- Gives a telescope's focus tube a smooth drag, so that it doesn't rattle or creep. About 5 to 10 N is wanted.
- Seat: a groove round the focus tube, 4 mm wide, with a floor 22.3 mm across.
- It rubs in a fixed brass tube with a 24 mm bore, over 20 mm of travel, without turning.
- That bore has a lengthwise slot, 5.1 mm wide, and the liner passes over the slot's front end. Nothing may catch in it.
- Ungreased, 5 to 35 °C, dry to damp air.
- It must go into the groove without special tools.
- 600 a year.

Soft wool felt gives an even drag without grease and takes up small errors in the bore. The room between groove and bore is 0.85 mm, so a 1 mm strip is squeezed by 15%. At about 0.06 MPa over 272 mm² it presses with 16 N, and friction of 0.3 to 0.6 gives 5 to 10 N. That pressure is an estimate, to be tested.

A full ring would rub across the slot's edges. The strip therefore covers only 325° and its gap is placed over the slot. The 35° gap is 7.2 mm wide at the bore, 1 mm clear on each side of the slot.

It is cut 4 mm wide from sheet, curled into the groove and held with contact adhesive.

The part in CadQuery (millimetres):

```python
"""Focus liner."""

import cadquery as cq

GUIDE_BORE = 24
FELT_T = 1
FELT_SQUEEZE = 0.15
FELT_W = 4
FOCUS_FELT_ANGLE = 325
FELT_ROOM = 2 * (FELT_T - FELT_SQUEEZE)
FOCUS_FELT_D = GUIDE_BORE - FELT_ROOM

bore = FOCUS_FELT_D
width = FELT_W
angle = FOCUS_FELT_ANGLE

liner = (
    cq.Workplane("XZ")
    .moveTo(bore / 2, 0)
    .rect(FELT_T, width, centered=False)
    .revolve(angle, (0, 0, 0), (0, 1, 0))
)

result = liner
```
